On a centrifuge's lid this part catches the lock. Take x to the right, y backward from the drum's axis, and z up from the lid's upper face, whose rim has radius 198. The lock is a 5 mm roller at x = -2.5, z = -33, spanning y = -216 to -210, on a lever pivoted at x = 0, z = -83. A light spring holds it there; it yields 7.4 mm to the right. On closing, the part passes a slot 27.2 × 9 mm, centred on y = -215.3, and must push the roller aside, let it snap back, and then hold 150 N of upward pull without turning the lever. It also presses a switch at x = 10.5, z = -47, and ends on a stop at x = -9.5, just below that height. Handle bosses, 10 mm across, stand on the lid at (±20, -184).

A blade that slides on steel and never gets painted suits 304 sheet, 1.9 mm thick, cut by laser and bent once.

The flange, 56 × 27 mm, lies on the lid, trapped under the handle and located by the two bosses. Under a pull it bears on the lid's rim, and the handle keeps its back from rising.

The blade is 26 mm wide, 0.6 mm clear of the slot at each side, with tapered corners to find it. Its mouth slants at about 40° to the vertical and drives the roller to the right. Above it the hook's ledge is an arc about the lever's pivot, so a pull goes straight through the pivot and can't open the lock. The ledge reaches 4 mm past the roller's centre.

The hook hangs on a limb 6 mm wide. At 150 N, bending and tension there add to about 110 MPa, roughly half of yield. The blade's left foot meets the stop, the right one the switch.

CAD program (build123d, mm):

```python
"""Striker. Its tapered blade finds the latch plate's slot, and its slanted mouth pushes the roller aside; the hook's ledge is an arc about the lever's pivot."""

from math import hypot, radians, sqrt, tan
from build123d import *

LID_Z = 235
HANDLE_BOSS = 10
HANDLE_SCREWS = [(-20, -184), (20, -184)]
STRIKER_T, STRIKER_W, STRIKER_Y, STRIKER_Z0, STRIKER_FLANGE, STRIKER_LEAD = 1.9, 26, -212.5, 188, (56, 27, -189.5), (1.5, 11)
LOCK_Y = 152
LOCK_PIN = (-2.5, 50)
ROLLER_D = 5
LOCK_PIN_R = hypot(*LOCK_PIN)


def rounded(points, radii, shift=0):
    """Edges through points, with a radius at each corner, shifted to their left."""
    points = [Vector(p) for p in points]
    ways = [(b - a).normalized() for a, b in zip(points, points[1:])]
    lefts = [Vector(-way.Y, way.X) * shift for way in ways]
    edges, at = [], points[0] + lefts[0]
    for k, r in enumerate([*radii, 0]):
        reach = r and r * tan(radians(ways[k].get_angle(ways[k + 1])) / 2)
        end = points[k + 1] - ways[k] * reach + lefts[k]
        if (end - at).length > 1e-6:
            edges.append(Edge.make_line(at, end))
        at = points[k + 1] + ways[k + 1] * reach + lefts[k + 1] if r else end
        if r:
            edges.append(Edge.make_tangent_arc(end, ways[k], at))
    return edges


def between(one, other):
    """The section between two runs of edges."""
    section = Face(Wire([*one, Edge.make_line(one[-1] @ 1, other[-1] @ 1), *other[::-1], Edge.make_line(other[0] @ 0, one[0] @ 0)]))
    return section if section.normal_at().Z > 0 else -section


def wall(points, radii, thickness):
    """The section of an even wall on the left of a line with rounded corners."""
    return between(rounded(points, radii), rounded(points, radii, thickness))


front, bottom, pivot = STRIKER_Y - STRIKER_T / 2, STRIKER_Z0 - LID_Z, LOCK_Y - LID_Z
flange_w, flange_l, flange_y = STRIKER_FLANGE
ledge, (lead_w, lead_l) = LOCK_PIN_R - ROLLER_D / 2 - 0.1, STRIKER_LEAD
heel, tip = ((x, pivot + sqrt(ledge**2 - x**2)) for x in (-7, 1.5))
with BuildPart() as striker:
    with BuildSketch(Plane.YZ):
        add(wall([(flange_y, STRIKER_T), (front, STRIKER_T), (front, bottom)], [2 * STRIKER_T], STRIKER_T))
    extrude(amount=STRIKER_W / 2, both=True)
    with BuildSketch():  # flange
        with Locations((0, flange_y)):
            RectangleRounded(flange_w, flange_l, 8)
        with Locations(*HANDLE_SCREWS):
            Circle(HANDLE_BOSS / 2 + 0.15, mode=Mode.SUBTRACT)
    extrude(amount=STRIKER_T)
    with BuildSketch(Plane.XZ.offset(-front)):
        with BuildLine():
            add(rounded([heel, (heel[0], heel[1] + 3), (1.5, bottom + 26), (8.3, bottom + 26), (8.3, bottom)], (2, 4, 4)))
            Polyline((8.3, bottom), (-7, bottom), (tip[0], tip[1] - 1.5), tip)
            RadiusArc(heel, tip, ledge)
        make_face()
        for s in (-1, 1):
            Polygon((s * STRIKER_W / 2, bottom), (s * STRIKER_W / 2, bottom + lead_l), (s * (STRIKER_W / 2 - lead_w), bottom), align=None)
    extrude(amount=-STRIKER_T, mode=Mode.SUBTRACT)

result = striker.part
```
